- The hollow middle of a manipulator's forearm, with three drive chains inside.
- Distances count from the elbow's axis, along the arm.
- End blocks butt against the tube at 30 and 248.5 mm. Each enters it with two tongues 20 mm long, 20 mm wide and 46.54 mm over their outer faces.
- Chains: three lanes of 8.6 mm side by side, each loop 38.5 mm across.
- The chains are closed and tensioned in place, from the arm's back. A tensioner block, 39.8 x 25.9 mm and 12 deep, ends up there at 72 mm, flush with the outside, and needs holding from both sides.
- Bending at the elbow: 12.5 N m in work, and 24 N m when the arm is forced and the elbow's drive slips.
- Painted, wiped down. Ten a year.

Stiffness comes free here, because the chains set the size. Three lanes need 25.8 mm and the loops 38.5 mm, and stock tube of 50 x 30 x 2 mm offers 46 x 26 inside. It is sawn and faced to 218.5 mm. The lanes have only 0.2 mm to spare, though, and such tube can be further than that under its 26 mm, so each bar is gauged before it is sawn, and one of less than 25.8 mm inside is not used.

Stock tube is not accurate enough for the tongues. Seats are milled 0.3 mm into the narrow walls at each end, 20.5 mm long and 46.6 mm apart, which gives 0.06 mm of play and leaves 1.7 mm of wall. Each narrow wall has one dowel hole and two screw holes at each end.

A window of 40 x 26 mm in the back lets the chains be joined, and the tensioner then fills it. It has only 0.1 mm of play between the broad walls, though, and stock tube can be a few tenths narrower inside than its 26 mm. With a cut through the 2 mm wall alone, a bar of 25.8 mm, which passes the gauge, would be 0.1 mm too narrow for the block. So the cutter goes on to 12.5 mm deep, at the same 40 x 26 mm, and trims the broad walls where they are too close. Four countersunk holes in the broad walls hold that block. Even there, beside the open window, the remaining section has a modulus of about 1,650 mm³, so even 24 N m makes only about 15 MPa.

The part in FreeCAD (millimetres):

```python
"""Forearm tube."""

import FreeCAD as App
import Part
from FreeCAD import Vector

CLEAR = {2: 2.4, 3: 3.4, 4: 4.5, 5: 5.5, 6: 6.6, 8: 9, 12: 13}  # ISO 273, medium
TUBE_PIN_D = 3
SUNK = 2.24  # ISO 10642: head over thread
WALL = 7
TUBE_T = 2
TONGUE_L = 20
TUBE_SEAT = 0.3
TUBE_SEAT_R = 2.5
TUBE_PIN_X, TUBE_SCREW_X = 6, 14  # from a tube's end
FORE = dict(length=278.5, inside=26, deep=50, half=30, window=72)  # stock tube 50 x 30 x 2; the length is its chains'
WINDOW_L, WINDOW_R, TENSIONER_T, TENSIONER_SCREWS = 40, 3, 12, 26  # in the back of each tube
X, Y, Z = Vector(1, 0, 0), Vector(0, 1, 0), Vector(0, 0, 1)


def rounded_box(length, width, height, corner, radius, axis):
    """A box whose four edges along axis are rounded."""
    box = Part.makeBox(length, width, height, corner)
    edges = [e for e in box.Edges if abs((e.Vertexes[1].Point - e.Vertexes[0].Point).dot(axis)) > 1e-6]
    return box.makeFillet(radius, edges)


def drill(places, d, depth):
    """Each place is a point on the surface and the direction into the material."""
    return [Part.makeCylinder(d / 2, depth, point, inward) for point, inward in places]


def countersink(places, d, depth):
    heads = [Part.makeCone(SUNK * d / 2, d / 2, (SUNK - 1) * d / 2, point, inward) for point, inward in places]
    return drill(places, CLEAR[d], depth) + heads


def tube_screws(link, y):
    """Two on each narrow side, in a block's frame, at y from the middle."""
    return [(Vector(link["half"] + TUBE_SCREW_X, way * y, WALL + link["inside"] * f), Y * -way) for way in (-1, 1) for f in (0.25, 0.75)]


def tube_pins(link, y):
    """One dowel on each narrow side, which takes the shear off the screws."""
    return [(Vector(link["half"] + TUBE_PIN_X, way * y, WALL + link["inside"] / 2), Y * -way) for way in (-1, 1)]


def tube_seat(link):
    """From the middle of a tube to the seat in its narrow wall."""
    return link["deep"] / 2 - TUBE_T + TUBE_SEAT


def tensioner_screws(link):
    """Two in each broad side of the tube, into the sides of the tensioner."""
    y = link["deep"] / 2 - TENSIONER_T / 2
    sides = ((WALL - TUBE_T, Z), (WALL + link["inside"] + TUBE_T, Z * -1))
    return [(Vector(link["window"] + way * TENSIONER_SCREWS / 2, y, z), inward) for z, inward in sides for way in (-1, 1)]


def link_tube(link):
    """x counts from the elbow's axis, and z = 0 lies 5 mm under the tube. Both end blocks butt on its faced ends, and touch only its milled seats.
    The chains are closed through the window on +y, which the tensioner then shuts."""
    half, deep, inside = link["half"], link["deep"], link["inside"]
    length = link["length"] - 2 * half
    tube = Part.makeBox(length, deep, inside + 2 * TUBE_T, Vector(half, -deep / 2, WALL - TUBE_T))
    tube = tube.cut(Part.makeBox(length, deep - 2 * TUBE_T, inside, Vector(half, -deep / 2 + TUBE_T, WALL)))

    window_deep = TENSIONER_T + 0.5  # past the tensioner, to trim broad walls that are too close for it
    corner = Vector(link["window"] - WINDOW_L / 2, deep / 2 - window_deep, WALL)
    tube = tube.cut(rounded_box(WINDOW_L, window_deep, inside, corner, WINDOW_R, Y))

    # both seats of an end in one cut, with its screw and pin holes
    seat = tube_seat(link)
    end = [rounded_box(TONGUE_L + 0.5, 2 * seat, inside - 0.4, Vector(half, -seat, WALL + 0.2), TUBE_SEAT_R, X)]
    end += drill(tube_screws(link, deep / 2), CLEAR[3], TUBE_T)
    end += drill(tube_pins(link, deep / 2), TUBE_PIN_D, TUBE_T)
    middle = Vector(link["length"] / 2, 0, 0)
    for tool in end:
        tube = tube.cut(tool)
        tube = tube.cut(tool.rotated(middle, Z, 180))

    for tool in countersink(tensioner_screws(link), 3, TUBE_T):
        tube = tube.cut(tool)
    return tube.removeSplitter()


result = link_tube(FORE)
Part.show(result)
```
